A 6805 ball bearing (25 × 37 × 7 mm) lies flush in a flat aluminium face inside a robot's wrist, and this part keeps its outer ring from being pushed out by the thrust of a gear, up to about 1.1 kN. With the bearing's axis and that flat face as datum, a 28 mm hub turns through the middle, a ring gear sweeps past 6 mm above the face from 26 mm radius outwards, and the face itself ends at 40 mm radius. Seen from above the face, with x to the right and y up from the bearing's axis, a pinion lies half sunk in a 15 mm wide channel that comes in from the left along y = -15 and ends at x = -22; the pinion stands up to 5.6 mm above the face. It sits in oil, must come off to change the bearing, and 1,500 are needed a year.

Six millimetres under the ring gear leave room for a thin plate and low screw heads. I take 2 mm C45 sheet, laser-cut and blackened. With M4 button heads of 2.2 mm on top it stands 4.2 mm high, which leaves 1.8 mm below the gear.

The 34 mm hole covers 1.5 mm of the bearing's outer ring all round and stays 3 mm clear of the turning hub, so it touches neither the hub nor the inner ring. The plate is 44 mm across, just past the bearing's 37 mm.

Three ears of 5 mm radius carry the screws on a 46 mm circle. That leaves 2.5 mm of metal between the threads and the bearing's seat, and gives the thrust a lever of only about 5 mm to bend the plate. Each screw takes 1.1 / 3 = 0.37 kN. The ears stand at 30, 150 and 270 degrees, so that the pinion comes in between two of them. The nearest corner of its channel is 23.3 mm from the axis, 1.3 mm outside the plate's 22 mm radius there.

The model, in build123d:

```python
"""Bearing keeper. It holds the right tilt bearing against the ring gear's thrust."""

import math
from build123d import *

CLEARANCE = {3: 3.4, 4: 4.5, 5: 5.5, 6: 6.6, 8: 9, 10: 11, 16: 18}


def polar(radius, angle, centre=(0, 0)):
    return centre[0] + radius * math.cos(math.radians(angle)), centre[1] + radius * math.sin(math.radians(angle))


def ring(diameter, count, first=0, centre=(0, 0)):
    return [polar(diameter / 2, first + 360 * k / count, centre) for k in range(count)]


CENTRE = [(0, 0)]
KEEPER_SCREWS, KEEPER_SHEET = ring(46, 3, 30), 2


def tangents(outline):
    """For each circle of an outline: where the line meets it, the middle of its arc, and where the line leaves it."""
    normals = []
    for (u0, v0, r0), (u1, v1, r1) in zip(outline, outline[1:] + outline[:1]):
        normals.append(math.degrees(math.atan2(v1 - v0, u1 - u0) - math.acos((r0 - r1) / math.hypot(u1 - u0, v1 - v0))))
    arcs = []
    for (u, v, r), meets, leaves in zip(outline, normals[-1:] + normals, normals):
        sweep = (leaves - meets) % 360 if r > 0 else -((meets - leaves) % 360)
        arcs.append([polar(r, meets + sweep * share, (u, v)) for share in (0, 0.5, 1)])
    return arcs


def contour(outline, plane=Plane.XY):
    """The face inside an outline."""
    arcs, edges = tangents(outline), []
    for arc, following in zip(arcs, arcs[1:] + arcs[:1]):
        edges += [Edge.make_three_point_arc(*arc), Edge.make_line(arc[2], following[0])]
    return plane * Face(Wire(edges))


def pierce(spots, d, plane=Plane.XY):
    """Through holes."""
    with Locations(plane):
        with Locations(*spots):
            Cylinder(d / 2, 1000, mode=Mode.SUBTRACT)


with BuildPart() as plate:
    extrude(contour([circle for spot in KEEPER_SCREWS for circle in ((*spot, 5), (0, 0, 22))]), KEEPER_SHEET)
    pierce(CENTRE, 34)
    pierce(KEEPER_SCREWS, CLEARANCE[4])

result = plate.part
```
